This part holds a feed cylinder parallel to the side plate of a slide unit. Datum: the cylinder's axis and its front face.

- Cylinder: 50 mm square, M6 threads on a 32 mm square. Its 12 mm rod carries a lock nut 18.5 mm over corners, which sits just ahead of the face.
- Side plate: inner face 70 mm to one side. M6 screws come through it 7.5 mm ahead of the datum face, 23 mm below the axis and 10 and 43 mm above. Two 6 mm dowels, 6.5 below and 26.5 above, stand 10.5 mm proud.
- Bellows collar, in front: 56 mm rim, 25 mm spigot 3 mm long, two M4 screws 16.5 mm to each side.
- Rear stop block, in front: an M6 thread 23 mm towards the plate, 42 mm above the axis.

The cylinder pushes with 483 N. Air must get in and out of the bellows as it stretches. We build 24 a year.

The push acts 70 mm from the side plate, so the part is a bracket in bending: 483 × 70 = 33.8 N m. A plate 15 mm thick and 80 mm high has a section modulus of 80 × 15² / 6 = 3,000 mm³, so the stress at the side plate is about 11 MPa. Aluminium 6061-T6, milled from 20 mm plate, is ample. The screw into the stop block ties the upper part as well.

A 25 mm bore takes the collar's spigot and lets the lock nut through. The cylinder's screw heads are sunk 6.4 mm, because the collar's rim covers them.

On the cylinder's seat, a groove 6 mm wide and 3 mm deep runs from the bore to the lower edge. The bellows breathe through it.

The lower dowel seat is round. The upper one is a slot, free by 0.5 mm to each end, so the 33 mm pitch may stray. The far upper corner is cut off by 24 mm.

The part in FreeCAD (millimetres):

```python
"""Flange plate."""

import math

import FreeCAD as App
import Part
from FreeCAD import Vector

PX = Vector(1, 0, 0)
MX = Vector(-1, 0, 0)
PY = Vector(0, 1, 0)
EDGE = 0.5  # chamfer on milled and turned edges
LEAD = 0.4  # chamfer at the mouth of a hole
DRILL_POINT = 140
PITCH = {3: 0.5, 4: 0.7, 5: 0.8, 6: 1.0, 8: 1.25, 10: 1.5}
CLEARANCE = {4: 4.5, 5: 5.5, 6: 6.6, 8: 9, 10: 11}
COUNTERBORE = {4: 8, 5: 9.5, 6: 11, 8: 15}
DOWEL_SLOT_PLAY = 0.5  # the second dowel of each pair stands in a slot, with this play to each end
AXIS_Y, AXIS_Z = 85, 33

INFEED_SCREW_SQUARE = 32
PLATE_H = 80
PLATE_T = 15
STEP_H = 60
PLATE_Z, STEP_Z = AXIS_Z - STEP_H / 2, AXIS_Z + STEP_H / 2
FLANGE_T, FLANGE_FAR, FLANGE_BEVEL = 15, 110, 24
FLANGE_SCREW_PITCH = 33
STOP_ROW_Z = STEP_Z + 12
REAR_STOP_TIE_Y = 62
PULL_DOWEL_D = 6
PULL_DOWEL_DEPTH = 12  # of both dowel seats
VENT_W = 6
FLANGE_VENT_DEPTH = 3
COLLAR_SPIGOT_D = 25
COLLAR_SCREW_R = 16.5
FLANGE_AT = Vector(0, AXIS_Y, AXIS_Z)


def drilled(d, depth, way, at, through=False, size=0, size_depth=0):
    """Equal holes, drilled the same way from their mouths, as solids to cut away."""
    tools = []
    mouth = max(d, size) / 2
    for spot in at:
        tools.append(Part.makeCylinder(d / 2, depth, spot, way))
        if size:
            tools.append(Part.makeCylinder(size / 2, size_depth, spot, way))
        tools.append(Part.makeCone(mouth + LEAD, mouth, LEAD, spot, way))
        if not through:
            point = d / 2 / math.tan(math.radians(DRILL_POINT / 2))
            tools.append(Part.makeCone(d / 2, 0, point, spot + way * depth, way))
    return tools


def counterbored(size, wall, way, at):
    """For socket screws, whose heads lie just under the face."""
    return drilled(CLEARANCE[size], wall, way, at, True, COUNTERBORE[size], size + 0.4)


def tapped(size, depth, way, at):
    pitch = PITCH[size]
    drill_depth = math.ceil(2 * (depth + 2 * pitch)) / 2
    return drilled(round(size - pitch + 0.01, 1), drill_depth, way, at, size=size, size_depth=depth)


def reamed(d, depth, way, at):
    return drilled(round(d - 0.2, 1), depth + 1, way, at, size=d, size_depth=depth)


def on_x(x, spots):
    """Spots at this x, measured from the flange's own origin."""
    return [Vector(x, y, z) - FLANGE_AT for y, z in spots]


def on_y(y, spots):
    """Spots at this y, measured from the flange's own origin."""
    return [Vector(x, y, z) - FLANGE_AT for x, z in spots]


def grid(u, v, pitch_u=0, pitch_v=0, count_u=2, count_v=2):
    """Spots centred on (u, v); without a pitch there is one row."""
    row = lambda middle, pitch, count: [middle + pitch * (k - (count - 1) / 2) for k in range(count)] if pitch else [middle]
    return [(a, b) for a in row(u, pitch_u, count_u) for b in row(v, pitch_v, count_v)]


FLANGE_SCREWS = grid(-FLANGE_T / 2, PLATE_Z + PLATE_H / 2, 0, FLANGE_SCREW_PITCH, count_v=3)
FLANGE_DOWELS = grid(-FLANGE_T / 2, PLATE_Z + PLATE_H / 2, 0, FLANGE_SCREW_PITCH)
REAR_STOP_TIE = [(REAR_STOP_TIE_Y, STOP_ROW_Z)]
COLLAR_SCREWS = grid(AXIS_Y, AXIS_Z, 2 * COLLAR_SCREW_R)
FLANGE_HOLES = {
    "plate screws": tapped(6, 14, PY, on_y(PLATE_T, FLANGE_SCREWS)),
    "plate dowel": reamed(PULL_DOWEL_D, PULL_DOWEL_DEPTH, PY, on_y(PLATE_T, FLANGE_DOWELS[:1])),
    "stop block screw": counterbored(6, FLANGE_T, MX, on_x(0, REAR_STOP_TIE)),
    "cylinder screws": counterbored(6, FLANGE_T, PX, on_x(-FLANGE_T, grid(AXIS_Y, AXIS_Z, INFEED_SCREW_SQUARE, INFEED_SCREW_SQUARE))),
    "collar screws": tapped(4, 10, PX, on_x(-FLANGE_T, COLLAR_SCREWS)),
}
FLANGE_SLOT = on_y(PLATE_T, FLANGE_DOWELS[1:])[0]


def flange_outline():
    """The flange's face at x = 0, with chamfered corners at all but the bevel."""
    near, far, bottom, top = PLATE_T - AXIS_Y, FLANGE_FAR - AXIS_Y, -STEP_H / 2, PLATE_H - STEP_H / 2
    corners = [
        (near + EDGE, bottom), (far - EDGE, bottom), (far, bottom + EDGE),
        (far, top - FLANGE_BEVEL), (far - FLANGE_BEVEL, top),
        (near + EDGE, top), (near, top - EDGE), (near, bottom + EDGE),
    ]
    points = [Vector(0, y, z) for y, z in corners]
    return Part.Face(Part.makePolygon(points + points[:1]))


def dowel_slot_outline(mouth, width):
    """It fits across and has play along the pair's line, so their pitch may stray."""
    r, play = width / 2, DOWEL_SLOT_PLAY
    a = mouth + Vector(-r, 0, -play)
    b = mouth + Vector(-r, 0, play)
    c = mouth + Vector(r, 0, play)
    d = mouth + Vector(r, 0, -play)
    return Part.Face(Part.Wire([
        Part.LineSegment(a, b).toShape(),
        Part.Arc(b, mouth + Vector(0, 0, play + r), c).toShape(),
        Part.LineSegment(c, d).toShape(),
        Part.Arc(d, mouth + Vector(0, 0, -play - r), a).toShape(),
    ]))


def cut_dowel_slot(piece, mouth, width, depth):
    """Cuts it in the piece, with a lead-in at its mouth."""
    piece = piece.cut(dowel_slot_outline(mouth, width).extrude(PY * depth))
    rim = [e for e in piece.Edges if (e.CenterOfMass - mouth).Length < width]
    return piece.makeChamfer(LEAD, rim)


flange = flange_outline().extrude(MX * FLANGE_T)
# The outer edges of the two end faces
flange = flange.makeChamfer(EDGE, [e for e in flange.Edges if e.BoundBox.XLength < 0.01])

# pilot of the collar
back = Vector(-FLANGE_T, 0, 0)
flange = flange.cut(Part.makeCylinder(COLLAR_SPIGOT_D / 2, FLANGE_T, back, PX))
flange = flange.cut(Part.makeCone(COLLAR_SPIGOT_D / 2 + EDGE, COLLAR_SPIGOT_D / 2, EDGE, back, PX))

# A groove from the cylinder's axis down its seat at x = 0
flange = flange.cut(Part.makeBox(FLANGE_VENT_DEPTH, VENT_W, AXIS_Z, Vector(-FLANGE_VENT_DEPTH, -VENT_W / 2, -AXIS_Z)))

for tools in FLANGE_HOLES.values():
    for tool in tools:
        flange = flange.cut(tool)
flange = flange.removeSplitter()
flange = cut_dowel_slot(flange, FLANGE_SLOT, PULL_DOWEL_D, PULL_DOWEL_DEPTH)

result = flange
Part.show(result)
```
